A motor leaves the works with its harness opening shut, and the robot builder later swaps the shutter for a cable gland. Please design that shutter.

Take the middle of the opening as the datum. The opening is 44 mm wide and 20 mm high, in a flat seat. Round it runs a face groove, 2.65 mm wide and 1.6 mm deep, with a 2 mm O-ring; the groove's outer edge measures 53.65 x 29.65 mm. Four M4 threads, 7.5 mm deep, lie at ±31 mm across and ±8 mm up.

The seat is 104 mm wide and 35 mm high. Nothing may stand more than 5 mm above it, screw heads included, or it would catch when the motor slides into the arm. It meets dust, splash and 100 °C. Quantity: 1,500 a year.

The job is to press an O-ring flat and stay low. A plain plate does that, so I laser-cut it from 5052-H32 sheet, which resists splash, and paint it.

At 74 x 34 mm with R5 corners it covers the groove by about 2 mm above and below and 10 mm at each side, where the screws sit. The thickness is 4 mm. An M4 countersunk head is 2.5 mm deep, so it lies flush and still has straight hole under it. The 90° countersinks are 9 mm across. An M4x10 screw then reaches 6 mm into the 7.5 mm thread.

The plate closes metal to metal on the seat, which squeezes the 2 mm cord to the groove's 1.6 mm.

The part in OpenSCAD (millimetres):

```openscad
// Port cover. Lies on the seat (z = 0, with z outward), and shuts the port until the robot's harness gland takes its place

$fn = 96;
eps = 0.01;

CLEAR = 4.5; // M4
PORT_SCREWS = [62, 16];
PORT_COVER_W = 74;
PORT_COVER_H = 34;
PORT_COVER_T = 4;
PORT_SINK = 9;
PORT_COVER_R = 5;

PORT_FIXINGS = [for (s = [[1, 1], [-1, 1], [-1, -1], [1, -1]])
    [s[0] * PORT_SCREWS[0] / 2, s[1] * PORT_SCREWS[1] / 2]];

module port_blank() {
    offset(r = PORT_COVER_R)
        square([PORT_COVER_W - 2 * PORT_COVER_R, PORT_COVER_H - 2 * PORT_COVER_R], center = true);
}

// Through hole with a 90 degree countersink, down from z = 0
module countersink_hole(d, sink, depth) {
    rotate_extrude()
        polygon([
            [0, -depth - eps],
            [d / 2, -depth - eps],
            [d / 2, -(sink - d) / 2],
            [sink / 2 + eps, eps],
            [0, eps]
        ]);
}

difference() {
    linear_extrude(PORT_COVER_T)
        port_blank();
    for (p = PORT_FIXINGS)
        translate([p[0], p[1], PORT_COVER_T])
            countersink_hole(CLEAR, PORT_SINK, PORT_COVER_T);
}
```
